- One of two sides of a ramp that tilts an action camera up by 40 degrees on a quadcopter's roof.
- Datum: the roof's upper face, x forward from the hub's centre. The roof is 1.6 mm thick.
- Roof slots, 1.7 mm wide: 4.1 mm long at x = 1, and 7.1 mm long at x = 11.5.
- Two 6 mm spacer bars, tapped M3, join the sides. One has its axis at x = 17, 14.5 mm up. The other is at x = 11.5, 4.6 mm down, and must bear against the roof's underside.
- A 1.6 mm cross plate with an 8 mm wide tab enters this side at x = 7.3, 7.8 mm up, sloping at 40 degrees.
- Circuit boards come to about 10 mm below the datum.
- Carries half of 12 N, and crash knocks.
- 4,000 a year.

A triangle follows from the 40 degree slope. It is routed from 1.6 mm FR4, which suits the 1.7 mm roof slots. Its sloping edge runs 3.5 mm above the upper bar's axis and rounds over that bar, 18 mm above the roof.

The short rear tab only locates the cheek and stops 0.1 mm short of the roof's underside. The 7 mm front lug goes right through and holds the lower bar, so the ramp can't lift off. It ends 8.1 mm below the datum, clear of the boards.

Both bar holes are 3.4 mm, the normal fit for M3, not the close 3.2 of the frame's other M3 holes. The extra play lets the lower bar be pushed up hard against the roof before its screws are tightened.

Reliefs beside tab and lug let the base sit flat. The slot for the cross plate is 0.1 mm oversize, and a three-cornered window takes out idle material.

The model, in CadQuery:

```python
"""Ramp cheek. Side of the ramp; a tab goes down into the top plate, and a lug right through it."""

import math
import cadquery as cq

THIN_T = 1.6  # top plate, ramp
INSIDE_R = 1.1  # smallest inside corner of a routed window
TAB_PLAY = 0.1  # a slot is so much longer than its tab, and wider than the sheet as measured
DOG_BONE_R, DOG_BONE_ANGLE = 0.55, 20  # reliefs at a slot's corners, which leave its ends and flanks flat
TAB_SHORT = 0.1  # a tab of the ramp is so much shorter than the plate that it enters
TAB_LEAD = 0.4  # lead-in at a tab's corners
RELIEF_R = 0.85
CROSS_D = 6
RAMP_ANGLE = 40
RAMP_TAB = 8
RAMP_TOP, RAMP_BOSS_R = (17, 14.5), 3.5
RAMP_DOWN, RAMP_PROUD = 11.7, 1.1  # the ramp plate's middle, along and across the slope from the standoff
CHEEK_WINDOW = [(5, 2.5, INSIDE_R), (17, 2.5, 1.5), (17, 12.4, 1.5)]
CHEEK_TAB_X, CHEEK_TAB = 1, 4
LUG_X, LUG_W = 11.5, 7  # the lower cross standoff joins the lugs and bears under the top plate
LUG_DROP = THIN_T + CROSS_D / 2
CHEEK_HOLE = 3.4  # lets that standoff be pushed up against the top plate before it is tightened


def turned(x, y, angle, about=(0, 0)):
    """The point x, y of a frame that lies at about and is turned by angle."""
    c, s = math.cos(math.radians(angle)), math.sin(math.radians(angle))
    return about[0] + c * x - s * y, about[1] + s * x + c * y


def rounded(plate, corners):
    """The plate with its upright edge at each corner x, y rounded to that corner's radius."""
    for x, y, r in corners:
        plate = plate.edges(cq.selectors.NearestToPointSelector((x, y, THIN_T / 2))).fillet(r)
    return plate


def tab_slot(tab):
    """The slot for a tab of that length, along x."""
    length, width = tab + TAB_PLAY, THIN_T + TAB_PLAY
    inset_x, inset_y = turned(DOG_BONE_R, 0, DOG_BONE_ANGLE)
    return (
        cq.Workplane("XY")
        .rect(length, width)
        .extrude(THIN_T)
        .rarray(length - 2 * inset_x, width - 2 * inset_y, 2, 2)
        .circle(DOG_BONE_R)
        .extrude(THIN_T)
    )


slope = math.radians(RAMP_ANGLE)
toe = RAMP_TOP[0] - RAMP_TOP[1] / math.tan(slope) - RAMP_BOSS_R / math.sin(slope)
front = RAMP_TOP[0] + RAMP_BOSS_R
peak = (front - toe) * math.tan(slope)  # where slope and front meet, before the boss is rounded
tab_rear, tab_front, tab_tip = CHEEK_TAB_X - CHEEK_TAB / 2, CHEEK_TAB_X + CHEEK_TAB / 2, TAB_SHORT - THIN_T
lug_rear, lug_front = LUG_X - LUG_W / 2, LUG_X + LUG_W / 2

edge = (
    cq.Workplane("XY")
    .moveTo(toe, 0)
    .lineTo(tab_rear - 2 * RELIEF_R, 0)
    .threePointArc((tab_rear - RELIEF_R, RELIEF_R), (tab_rear, 0))
    .lineTo(tab_rear, tab_tip)
    .lineTo(tab_front, tab_tip)
    .lineTo(tab_front, 0)
    .threePointArc((tab_front + RELIEF_R, RELIEF_R), (tab_front + 2 * RELIEF_R, 0))
    .lineTo(lug_rear - 2 * RELIEF_R, 0)
    .threePointArc((lug_rear - RELIEF_R, RELIEF_R), (lug_rear, 0))
    .lineTo(lug_rear, -LUG_DROP)
    .threePointArc((LUG_X, -LUG_DROP - LUG_W / 2), (lug_front, -LUG_DROP))
    .lineTo(lug_front, 0)
    .threePointArc((lug_front + RELIEF_R, RELIEF_R), (lug_front + 2 * RELIEF_R, 0))
    .lineTo(front, 0)
    .lineTo(front, peak)
    .close()
    .extrude(THIN_T)
)
edge = rounded(edge, [
    (toe, 0, TAB_LEAD),
    (tab_rear, tab_tip, TAB_LEAD), (tab_front, tab_tip, TAB_LEAD),
    (front, 0, TAB_LEAD), (front, peak, RAMP_BOSS_R),
])

window = cq.Workplane("XY").polyline([(x, y) for x, y, r in CHEEK_WINDOW]).close().extrude(THIN_T)
window = rounded(window, CHEEK_WINDOW)

slot_x, slot_y = turned(-RAMP_DOWN, RAMP_PROUD, RAMP_ANGLE, RAMP_TOP)
slot = tab_slot(RAMP_TAB).rotate((0, 0, 0), (0, 0, 1), RAMP_ANGLE).translate((slot_x, slot_y, 0))

result = (
    edge.cut(window)
    .cut(slot)
    .pushPoints([RAMP_TOP, (LUG_X, -LUG_DROP)])
    .circle(CHEEK_HOLE / 2)
    .cutThruAll()
)
```
